This is the inboard side of a swing arm that carries a robot's driven wheel; a second side stands 68 mm outboard of it. Positions are (rearward, up) in mm from the floor point under the axle.

The arm pivots at (-135, 85) in a flanged plastic bush, 14 outside, with 5 mm of barrel under its flange. A bearing housing sits at (0, 75) on a 48 mm pilot, 5 long, with a 74 mm flange and four M5 screws on a 62 circle, at 45 degrees. A spacer block is held by M6 screws at (-68, 92) and (-112, 78) and located by 6 mm dowels at (-68, 78) and (-112, 92).

Axle and pivot must be parallel, or the wheel scrubs. The arm swings 4.3 degrees each way. When half the robot rests on the overhung wheel, this side is pushed down by 290 N at the axle. A fixed lug stands 3 mm inboard at the pivot. Indoor use, 20 a year.

Parallelism matters more here than strength. I take 5 mm 6061-T6 plate, which holds the full barrel of the bush and the full pilot of the housing. The outline is laser-cut, but the 14 mm bush seat and the 48 mm pilot bore are finished on the mill in one set-up, so their spacing and squareness don't depend on the laser.

The shape follows the load: 74 mm high round the housing, tapering to the pivot, 188 mm long in all, with corners of 14 to 30 mm. At the spacer block, 290 N x 80 mm is 23 N m. On a section about 60 mm high that gives 8 MPa, so no rib or fold is needed, and the flat plate keeps clear of the lug.

Dowel holes of 6.05 mm locate the block, while the M6 screws have 6.6 mm holes and only clamp. The dowels also set this side's angle to the other, and with it the axle's tilt to the pivot. A laser strays by about 0.1 mm, twice their play, so the dowel holes are finished on the mill too, in the same set-up as the two bores. Tumbling breaks the edges that a fitter's hands meet.

CAD program (build123d, mm):

```python
"""Inner cheek."""

import math
from build123d import *

SIDES = ENDS = (1, -1)  # left, right; rear, front
CORNERS = [(s, e) for s in SIDES for e in ENDS]
PLATE_T = 5
WHEEL_D = 150
AXLE_Z = WHEEL_D / 2
PIVOT_Y = -135
PIVOT_Z = 85
BUSH = (14, 20, 1)
HOUSING_D = 74
HOUSING_PILOT = 48
HOUSING_PCD = 62
HOUSING_SCREWS = [(s * HOUSING_PCD / math.sqrt(8), e * HOUSING_PCD / math.sqrt(8)) for s, e in CORNERS]
SPRING_Y = -80
BLOCK_SHIFT = -10
BLOCK_SCREWS, BLOCK_DOWELS = ([(BLOCK_SHIFT + 22 * e, 7 * e * up) for e in ENDS] for up in (1, -1))  # set wide, since the overhung wheel twists the arm
DOWEL_SLIP = 6.05
CLEAR = {3: 3.4, 4: 4.5, 5: 5.5, 6: 6.6, 8: 9, 10: 11}
PLAN = Plane.XY


def shifted(points, by):
    return [(x + by[0], y + by[1]) for x, y in points]


def discs(d, points=((0, 0),)):
    with BuildSketch() as sketch:
        with Locations(*points):
            Circle(d / 2)
    return sketch.sketch


def outline(*corners):
    """A polygon; a third number rounds that corner."""
    points = [c[:2] for c in corners]
    turn = sum(a[0] * b[1] - a[1] * b[0] for a, b in zip(points, points[1:] + points[:1]))
    with BuildSketch() as sketch:
        Polygon(*(points if turn > 0 else points[::-1]), align=None)
        for x, y, r in [c for c in corners if len(c) > 2 and c[2]]:
            fillet(sketch.vertices().sort_by_distance((x, y, 0))[0], r)
    return sketch.sketch


def pad(plane, sketch, start, end, mode=Mode.ADD):
    extrude(plane.offset(start) * sketch, amount=end - start, dir=plane.z_dir, mode=mode)


def cut(plane, sketch, start, end):
    pad(plane, sketch, start, end, Mode.SUBTRACT)


BLOCK_AT = (SPRING_Y, PIVOT_Z)
HOUSING_HOLES = shifted(HOUSING_SCREWS, (0, AXLE_Z))


def cheek(*tail):
    nose, belly, crown = PIVOT_Y - 16, AXLE_Z - HOUSING_D / 2, AXLE_Z + HOUSING_D / 2
    pad(PLAN, outline((nose, PIVOT_Z + 18, 14), (nose, PIVOT_Z - 16, 14), (-40, belly, 30), (HOUSING_D / 2, belly, 20), *tail, (-40, crown, 30)), 0, PLATE_T)
    cut(PLAN, discs(BUSH[0], [(PIVOT_Y, PIVOT_Z)]), 0, PLATE_T)  # H7
    cut(PLAN, discs(CLEAR[6], shifted(BLOCK_SCREWS, BLOCK_AT)), 0, PLATE_T)
    cut(PLAN, discs(DOWEL_SLIP, shifted(BLOCK_DOWELS, BLOCK_AT)), 0, PLATE_T)
    cut(PLAN, discs(CLEAR[5], HOUSING_HOLES), 0, PLATE_T)
    cut(PLAN, discs(HOUSING_PILOT, [(0, AXLE_Z)]), 0, PLATE_T)  # H7, bored in one set-up with the bush's seat, which makes the axle parallel with the pivot


with BuildPart() as plate:
    cheek((HOUSING_D / 2, AXLE_Z + HOUSING_D / 2, 20))

result = plate.part
```
